Twenty-four a year of these: the pivot on which a robot's rod swings in a steel fork. Take the middle of the rod's eye as zero. The fork is 20 mm wide over its cheeks. The far cheek's inner face is at −5.8 mm and is tapped M6×0.75; the near cheek's is at +6.4 mm and has a plain 8 mm bore.

Between them, the eye carries two ball bearings with 6 mm bores. Their inner rings touch each other and reach from −5.8 to +5.8 mm. They must be clamped tight against the far cheek without squeezing the fork together. The rod loads the pivot with up to 540 N, reversing all the time. Nothing may stand out of the fork, because it passes close to other parts, and fitters reach it only from the near side.

A shoulder screw does both jobs, pivot and clamp. Its 5.99 mm shank slips through the bearings, and the step under its head presses the inner rings onto the far cheek. The head is a plain 7.98 mm cylinder that slides in the 8 mm bore: it supports the near end but never pulls on that cheek, so the fork isn't squeezed.

The pin is 20 mm long, flush with both sides of the fork. That leaves no room for an outside head, so a 4 mm hexagon socket, 2.5 mm deep, is broached into the end.

A 5 mm relief lets the thread run out before the shank. It is the weakest section: half the load gives 270 / 19.6 = 14 MPa in shear. Acting in the middle of the far cheek, up to 3.2 mm away, it also gives 270 × 3.2 / 12.3 = 70 MPa in bending. 42CrMo4 leaves plenty for tightening and for the reversing load. The pin is turned, and its shank and head are ground. Threadlocker in the far cheek's thread keeps the reversing load from unscrewing it.

The part in FreeCAD (millimetres):

```python
"""Joint pin."""

import math
import FreeCAD as App
import Part
from FreeCAD import Vector

YOKE_W = 20
PIN_D, PIN_HEAD, PIN_THREAD, PIN_KEY = 6, 8, (6, 0.75), (4, 2.5)    # a shoulder screw clamps the eye's inner rings to one cheek; its head slides in the other
EYE_W = 10.8
EYE_PROUD = 0.4
EYE_HALF = EYE_W / 2 + EYE_PROUD

thread_r = PIN_THREAD[0] / 2
groove_r = 5 / 2
shank_r = (PIN_D - 0.01) / 2
head_r = (PIN_HEAD - 0.02) / 2
lead_in, edge = 0.5, 0.2

# The (radius, z) corners of the turned steps, with each outward corner chamfered; a groove's lips stay sharp.
PIN_OUT = [
    (0, -YOKE_W / 2),
    (thread_r - lead_in, -YOKE_W / 2),
    (thread_r, -YOKE_W / 2 + lead_in),
    (thread_r, -EYE_HALF),
    (groove_r, -EYE_HALF),
    (groove_r, 1.1 - EYE_HALF),
    (shank_r, 1.1 - EYE_HALF),
    (shank_r, EYE_HALF),
    (head_r - edge, EYE_HALF),
    (head_r, EYE_HALF + edge),
    (head_r, YOKE_W / 2 - edge),
    (head_r - edge, YOKE_W / 2),
    (0, YOKE_W / 2),
]

profile = Part.makePolygon([Vector(r, 0, z) for r, z in PIN_OUT + PIN_OUT[:1]])
pin = Part.Face(profile).revolve(Vector(0, 0, 0), Vector(0, 0, 1), 360)

across, depth = PIN_KEY
corner_r = across / 2 / math.cos(math.pi / 6)
corners = [
    Vector(corner_r * math.cos(k * math.pi / 3), corner_r * math.sin(k * math.pi / 3), YOKE_W / 2 - depth)
    for k in range(6)
]
key = Part.Face(Part.makePolygon(corners + corners[:1])).extrude(Vector(0, 0, depth))
pin = pin.cut(key)

hole = Part.makeCylinder(across / 2 - 0.05, depth + 0.5, Vector(0, 0, YOKE_W / 2 - depth - 0.5))
pin = pin.cut(hole)

result = pin
Part.show(result)
```
